- The soft face of a vacuum gripper that lifts cardboard cases by their tops.
- Case top: 370 x 235 mm, with a slit and tape that leave steps of a few millimetres. Load: 19 kg.
- It sits under a 340 x 200 mm plate with 45 mm corners. Datum: the plate's middle.
- The plate has 32 air slots, each 12 x 4.5 mm, long side across: eight columns and four rows, both at 34 mm pitch, centred.
- Twelve M4 countersunk screws, heads 9 mm, hold the plate from below: at x = ±34 and ±102, y = 0 and ±74 mm. They must come out with the pad in place.
- Available vacuum on leaky board: about 40 kPa.
- It wears; plan for spares beyond 120 a year.

Holding force comes from open area. Each air slot gets an opening of 20 x 28 mm with round ends, 474 mm², so 32 of them give 15,200 mm². At 40 kPa that is 607 N against the case's 186 N, a factor of 3.3.

The openings are longer across the pad, where only 6 mm of foam is left between rows. Along it, 14 mm remains, and the screw holes go there. These are 10 mm wide, so a 9 mm head passes, and keep at least 6 mm of foam to the nearest cell.

The foam is 20 mm thick, which lets it close over tape and flap edges. Its outline is 330 x 190 mm, 5 mm inside the plate, so the plate's rim shields it.

It is cut flat from sheet by laser, without a tool, and bonded on, so spares cost no more than the first. The narrow screw holes are cored in a jig.

The model, in CadQuery:

```python
"""Foam pad. It is bonded to the suction plate, and comes off the head with it."""

import cadquery as cq

HEAD_LONG = 340
HEAD_WIDE = 200
HEAD_CORNER = 45
PAD_T = 20
PAD_INSET = 5
PAD_SLOT = (20, 28)
PAD_ACCESS = 10  # a hole in the pad over each screw of its plate
CHAMBER_WIDE = 156
LAND_WIDE = 8
LANDS = (LAND_WIDE - CHAMBER_WIDE) / 2, 0, (CHAMBER_WIDE - LAND_WIDE) / 2
CELL_PITCH, CELL_COUNT, CELL_ROWS = 34, 8, (-51, -17, 17, 51)  # suction cells
SUCTION_SCREWS = [(k * CELL_PITCH, y) for k in (-3, -1, 1, 3) for y in LANDS]  # between the cells
CELLS = [((k - (CELL_COUNT - 1) / 2) * CELL_PITCH, y) for k in range(CELL_COUNT) for y in CELL_ROWS]

pad = (
    cq.Workplane("XY")
    .box(HEAD_LONG - 2 * PAD_INSET, HEAD_WIDE - 2 * PAD_INSET, PAD_T, centered=(True, True, False))
    .edges("|Z")
    .fillet(HEAD_CORNER - PAD_INSET)
    .faces(">Z")
    .workplane(origin=(0, 0, PAD_T))
    .pushPoints(CELLS)
    .slot2D(PAD_SLOT[1], PAD_SLOT[0], 90)
    .cutThruAll()
    .faces(">Z")
    .workplane(origin=(0, 0, PAD_T))
    .pushPoints(SUCTION_SCREWS)
    .hole(PAD_ACCESS)
)

result = pad
```
